Two of these carry each moving stand in a fibre aligner and let it shift sideways without play or tilt. Each machine has four; 8,000 a year.

- Stand and foot are 14 mm apart. Each has slits 4 mm deep, 10 mm long and 0.45 mm wide, 7.5 mm apart, for the two springs. Shims and glue fill what the spring leaves free.
- A motor's nut pushes the stand up to 0.6 mm, on a line 6 mm beyond the stand's end of the 14 mm gap.
- The springs must press the stand on the nut at rest, with about 2 N for the pair, and at full travel take no more than 10 N.
- They must not yield or buckle.
- The fitter has to see which end goes in the foot.

Stiffness decides the thickness. Hard-rolled 301 stainless strip, 0.2 mm thick and 9 mm wide, has I = 0.006 mm⁴. Over 14 mm one leaf takes 12EI/L³ = 5 N/mm, so the pair adds 6 N over 0.6 mm. With 2 N at rest that makes 8 N. At 0.3 mm thick the travel alone would take 20 N.

At 4 N each, the bending moment at the clamped ends is 28 N·mm, or about 470 MPa, well within hard strip.

The nut pushes 13 mm from the leaves' middle, so they also carry 8 × 13/7.5 = 14 N endwise. One leaf buckles at about 58 N.

The blank is 22 mm long, to fill both slits, and is laser-cut. It is set slightly at the foot, so that it presses on the nut when it sits straight. One clipped corner marks that end; the other three are rounded 0.5 mm.

The part in FreeCAD (millimetres):

```python
"""Leaf spring. A clipped corner at the foot shows which way it is set."""

import FreeCAD as App
import Part
from FreeCAD import Vector

VEE_IN = 26
NUT_T = 5
LEAF_T = 0.2
LEAF_W = 9
SLIT_DEPTH = 4
STAND_PLAN = [(1.2, 5.3), (10.5, -4), (VEE_IN - NUT_T, -4), (VEE_IN - NUT_T, 6), (1.2, 6)]
FOOT_V = 20

LEAF_V = (STAND_PLAN[3][1] - SLIT_DEPTH, FOOT_V + SLIT_DEPTH)

x = (LEAF_V[1] - LEAF_V[0]) / 2
y = LEAF_W / 2
clip = 1.5

outline = Part.makePolygon([
    Vector(-x, -y, 0),
    Vector(x, -y, 0),
    Vector(x, y - clip, 0),
    Vector(x - clip, y, 0),
    Vector(-x, y, 0),
    Vector(-x, -y, 0),
])
leaf = Part.Face(outline).extrude(Vector(0, 0, LEAF_T))

corners = [
    e for e in leaf.Edges
    if e.BoundBox.ZLength > LEAF_T / 2
    and (e.CenterOfMass.x < -x + 0.01 or e.CenterOfMass.y < -y + 0.01)
]
leaf = leaf.makeFillet(0.5, corners)

result = leaf
Part.show(result)
```
